Background: a short upright stands between the two drawer fronts of a buffet, in line with a 36 mm wide upright below. It ties the rail over the drawers to the moulding under them. Measure from the moulding's top, the centre line and the front face of the upper rail.

- Upper rail: underside 158 mm up, 22 mm thick, with 8 mm holes 15 mm deep, 9 mm each side and 11 mm back.
- Moulding: two 8 mm pins stand 14 mm out of it, at the same positions.
- Drawer fronts: their edges are 21 mm each side of the centre line and need at least 2 mm of clearance.
- Load: up to 200 N down, from the display case above.
- It is seen from the front, in a heated room.
- 400 are needed a year.

This is a visible post in light compression: 200 N on 36 × 22 mm is 0.25 MPa. Looks and joints therefore decide it. It is solid cherry with the grain upright, so its length hardly changes with damp.

A width of 36 mm continues the line of the upright below and leaves 3 mm to each drawer front. A depth of 22 mm makes it flush with the upper rail, front and back. The two front edges are rounded by 1.5 mm.

Both ends have the same two 8 mm holes, 22 mm deep, so the piece fits either way up. At the top, a 35 mm dowel puts 14 mm into the rail and 21 mm here. At the bottom, the holes take the 14 mm pins with room to spare. The section is moulded in lengths, cut to 158 mm and bored in a jig.

The part in OpenSCAD (millimetres):

```openscad
// Divider.

$fn = 96;

MID_Z = 628;
FRIEZE_Z = 808;
BOARD = 22;  // height of the moulding; depth of the upper rail and of this piece
MULLION = 36;
ARRIS = 1.5;
DECK_Z = MID_Z + BOARD;
DOWEL_D = 8;
DOWEL_L = 35;
DOWEL_IN = 14;
END_HOLE = DOWEL_L - DOWEL_IN + 1;
MULLION_DOWELS = [-9, 9];

LENGTH = FRIEZE_Z - DECK_Z;
eps = 0.01;

// Rectangle with its two front corners rounded.
module profile() {
    hull() {
        for (x = [-1, 1] * (MULLION / 2 - ARRIS))
            translate([x, ARRIS])
                circle(r = ARRIS);
        translate([-MULLION / 2, ARRIS])
            square([MULLION, BOARD - ARRIS]);
    }
}

module divider() {
    difference() {
        linear_extrude(height = LENGTH)
            profile();

        // dowel holes in both ends
        for (x = MULLION_DOWELS, z = [-eps, LENGTH - END_HOLE])
            translate([x, BOARD / 2, z])
                cylinder(d = DOWEL_D, h = END_HOLE + eps);
    }
}

divider();
```
